It closes the rotating cage of a hollow reducer. Heights start at its joint with four posts; cranks stand at X = ±48 mm.

- Posts, at radius 45: M8 x 20 screws at 44, 68, 136, 224, 248 and 316 degrees from X, 8 mm dowels at 112 and 292. The dowels stand 18 mm high. Posts lie between radii 34.5 and 55.
- Main bearing: bore 130, top at 11.5, with a 0.8 mm shim above it. The inner ring's face is 138 across.
- Crank bearings: cups 30 mm across, heights 2.5 to 12.5, without play, then a 1 mm shim and a 30 x 1.2 circlip.
- Centre bearing: 62 x 6, top at 19. Its 50 mm tube reaches down to 12.
- Gears turn from height 20.
- It must come off its dowels without levering.
- It takes half of 1,472 N m, and a tilting moment of 1,960 N m.
- Yearly need: 3,000.

Gears turning at height 20 set the ceiling, so the plate is 19 mm thick and its screw heads are sunk 8.5 mm. It is forged in 42CrMo4, turned from both sides and drilled.

Any play round the crank cups would be backlash. Their bores are therefore 29.975 mm, a press fit, and are finished with the plate screwed to its posts, so that they line up with the bores on the other side. The two halves stay a pair.

Apart from the edge chamfers, the tightest place is between a crank bore's circlip groove and the centre bearing: 48 - 15.7 - 31 = 1.3 mm.

A 138 mm collar at 12.3 mm presses on the shim and clamps the main bearing. Below the centre bearing the bore narrows to 59 mm, which gives the outer ring a shoulder and clears the tube. Two M5 threads stand over the posts, and screws in them jack the plate off.

The model, in FreeCAD:

```python
"""End plate. Z = 0 lies at half its thickness, 9.5 mm above the joint with the posts. The cups are pressed in, as play round them would be backlash; each is pushed home through its shim until the circlip enters."""

import FreeCAD as App
import Part
from FreeCAD import Vector
from math import cos, hypot, radians, sin

SEAT_FIT, HEAVY_FIT = 0.012, 0.025  # interference on the journals, tube and end plate, and in the case, the output carrier and all four cup seats
CENTRE_FIT = 0.02  # round the 6710; its C4 clearance takes this and the tube's fit together
EDGE = 0.5
CLIP_PLAY = 0.1  # a circlip's groove is this much wider than the clip
BAND_TOP = -10
MAIN_W = 12
MAIN_BORE = 130
MAIN_SHIM_T = 0.8
CRANKS = 2
MODULE = 1
SUN_TEETH = 57
PLANET_TEETH = 39
CRANK_R = MODULE * (SUN_TEETH + PLANET_TEETH) / 2
PLATE_D, PLATE_TOP = 138, 9.5
FACE_GAP = 0.5  # the carrier's faces stand back from the discs
PLATE_FOOT = BAND_TOP + FACE_GAP
PLATE_COLLAR_Z, PLATE_EDGE = BAND_TOP + MAIN_W + MAIN_SHIM_T, 1
PLATE_BORE = 59
POST_CIRCLE, POST_ANGLES = 90, (44, 68)  # two holes in each post, for six screws and two dowels
SCREW_HOLE, SCREW_SINK_D, SCREW_SINK = 9, 14, 8.5
LIFT_M, LIFT_CIRCLE, LIFT_ANGLE = 5, 77, 120  # two jacking threads over the posts lift the end plate off its dowels
DOWEL_D = 8
CENTRE_D = 62
CENTRE_W = 6
CENTRE_Z = PLATE_TOP - CENTRE_W
TAPER_D = 30
TAPER_W = 12
WASHER_T = 1
CRANK_SHIM_T = 1
JOURNAL_TOP = BAND_TOP + WASHER_T + TAPER_W
BORE_CLIP_T, BORE_GROOVE_D = 1.2, 31.4  # DIN 472, 30 x 1.2
BORE_CLIP_Z = JOURNAL_TOP + CRANK_SHIM_T


def polar(r, angle):
    return r * cos(radians(angle)), r * sin(radians(angle))


def around(circle, count, start=0):
    return [polar(circle / 2, start + k * 360 / count) for k in range(count)]


CRANK_SPOTS = around(2 * CRANK_R, CRANKS)
SCREW_SPOTS = [spot for angle in (*POST_ANGLES, 180 - POST_ANGLES[0]) for spot in around(POST_CIRCLE, 2, angle)]
DOWEL_SPOTS = around(POST_CIRCLE, 2, 180 - POST_ANGLES[1])
LIFT_SPOTS = around(LIFT_CIRCLE, 2, LIFT_ANGLE)


def section(corners):
    """Half a section for revolving about Z. A corner is (diameter, height) or (diameter, height, chamfer)."""
    points = [Vector(d / 2, 0, z) for d, z in chamfered(corners)]
    return Part.Face(Part.makePolygon(points + points[:1]))


def chamfered(corners):
    """The corners as (diameter, height), each chamfer as its two ends."""
    points = []
    for k, (d, z, *edge) in enumerate(corners):
        if not edge:
            points.append((d, z))
            continue
        for other in (corners[k - 1], corners[(k + 1) % len(corners)]):
            share = edge[0] / hypot((other[0] - d) / 2, other[1] - z)
            points.append((d + (other[0] - d) * share, z + (other[1] - z) * share))
    return points


def revolved(profile):
    return profile.revolve(Vector(0, 0, 0), Vector(0, 0, 1), 360)


def through_hole(d, length, edge=EDGE / 2, steps=()):
    """A hole from z = 0 downward, both mouths chamfered. steps: further corners on the way, as (diameter, height)."""
    end = steps[-1][0] if steps else d
    return revolved(section([(0, 0), (d + 2 * edge, 0), (d, -edge), *steps, (end, edge - length), (end + 2 * edge, -length), (0, -length)]))


PLATE_SPIGOT = MAIN_BORE + SEAT_FIT
CENTRE_SEAT, CUP_SEAT = CENTRE_D - CENTRE_FIT, TAPER_D - HEAVY_FIT
PLATE_SECTION = [
    (PLATE_D, PLATE_TOP, PLATE_EDGE), (CENTRE_SEAT, PLATE_TOP, EDGE), (CENTRE_SEAT, CENTRE_Z), (PLATE_BORE, CENTRE_Z),
    (PLATE_BORE, PLATE_FOOT, EDGE), (PLATE_SPIGOT, PLATE_FOOT, EDGE), (PLATE_SPIGOT, PLATE_COLLAR_Z), (PLATE_D, PLATE_COLLAR_Z)]

thick, groove_top = PLATE_TOP - PLATE_FOOT, BORE_CLIP_Z + BORE_CLIP_T - PLATE_TOP
groove_foot = groove_top - BORE_CLIP_T - CLIP_PLAY
cup_seat = through_hole(CUP_SEAT, thick, EDGE, [(CUP_SEAT, groove_top), (BORE_GROOVE_D, groove_top), (BORE_GROOVE_D, groove_foot), (CUP_SEAT, groove_foot)])
screw_hole = through_hole(SCREW_SINK_D, thick, steps=[(SCREW_SINK_D, -SCREW_SINK), (SCREW_HOLE, -SCREW_SINK)])
dowel_hole, lift_hole = through_hole(DOWEL_D, thick, EDGE), through_hole(LIFT_M, thick)
plate = revolved(section(PLATE_SECTION))
for spots, tool in ((CRANK_SPOTS, cup_seat), (SCREW_SPOTS, screw_hole), (DOWEL_SPOTS, dowel_hole), (LIFT_SPOTS, lift_hole)):
    for x, y in spots:
        plate = plate.cut(tool.translated(Vector(x, y, PLATE_TOP)))

result = plate
Part.show(result)
```
